A plug-on jaw grips a busbar 6.35 mm thick between two of these, one on either face of a copper strap. There are four jaws in a unit, so 48,000 fingers a year.

Measure from the finger's root end, along the strap. The strap is 18 mm wide and 3 thick and ends 24 mm from the datum. The busbar lies in line with it. On the three phase jaws the bar's front edge is 39.5 mm from the datum when the unit is home; on the ground jaw, which must touch first, it is 31.5 mm. The same finger serves both.

Each finger carries half of 100 A. A steel spring will press on its outer face to keep up the grip over the years. The bar may arrive a millimetre off line. The place is indoors and dry, and contact grease is used.

The ground jaw shapes the finger: its bar comes within 7.5 mm of the strap's end. The finger therefore bows outward just past the strap, clears the bar's edge, and comes back in to touch at 45 mm.

Hard copper, 18 x 1.5 mm, carries 50 A at 1.9 A/mm², or 2.4 across a rivet hole. Two 4.1 mm holes, at 6 and 18 mm, fix it to the strap and keep it from turning.

A pair stands 5.8 mm apart at the contact, so a 6.35 mm bar spreads each finger by about 0.27 mm. The strap lies inside the pair and can't hold a finger that is pushed outward, so each bends from the rivet at 18 mm, 27 mm short of the contact. The copper alone then gives about 25 N at some 100 MPa, or 130 across the rivet hole. Copper relaxes with time, which is why the steel spring behind it matters.

The tip flares by 15° and opens the mouth to about 9 mm, over a millimetre of lead-in on each side. The part is pierced and blanked, bent on a multi-slide and silver plated.

The part in OpenSCAD (millimetres):

```openscad
// Finger. A pair stands 5.8 apart, to grip a busbar of 6.35; its tip flares by 15 degrees.

$fn = 96;

FINGER_T = 1.5;
FINGER_ROOT = 24;
FINGER_RIVETS = [6, 18];
STRAP_W = 18;

points = [[0, FINGER_T / 2], [FINGER_ROOT + 1, FINGER_T / 2], [33, 4], [45, 2.1], [51, 3.7]];
t = FINGER_T;
r = FINGER_T;

eps = 0.01;
bend_steps = 12;

function heading(a, b) = atan2(b[1] - a[1], b[0] - a[0]);
function normal(angle) = [-sin(angle), cos(angle)];

// Arc about the corner b, at the distance d to the left of a middle line of radius mid
function bend(a, b, c, mid, d) =
    let (
        a1 = heading(a, b),
        a2 = heading(b, c),
        s = sign(a2 - a1),
        setback = mid * tan(abs(a2 - a1) / 2),
        centre = b - setback * [cos(a1), sin(a1)] + s * mid * normal(a1)
    )
    [for (i = [0 : bend_steps])
        centre + (d - s * mid) * normal(a1 + (a2 - a1) * i / bend_steps)];

// One side of the strip, at the distance d to the left of its middle
function side(points, mid, d) =
    let (n = len(points) - 1)
    concat(
        [points[0] + d * normal(heading(points[0], points[1]))],
        [for (i = [1 : n - 1])
            each bend(points[i - 1], points[i], points[i + 1], mid, d)],
        [points[n] + d * normal(heading(points[n - 1], points[n]))]
    );

function reversed(list) = [for (i = [len(list) - 1 : -1 : 0]) list[i]];

// Section of a strip whose middle runs through the points, bent to the inner radius r.
module bent(points, t, r) {
    polygon(concat(
        side(points, r + t / 2, -t / 2),
        reversed(side(points, r + t / 2, t / 2))
    ));
}

difference() {
    linear_extrude(height = STRAP_W, center = true)
        bent(points, t, r);
    for (a = FINGER_RIVETS)
        translate([a, -eps, 0])
            rotate([-90, 0, 0])
                cylinder(h = t + 2 * eps, r = 4.1 / 2);
}
```
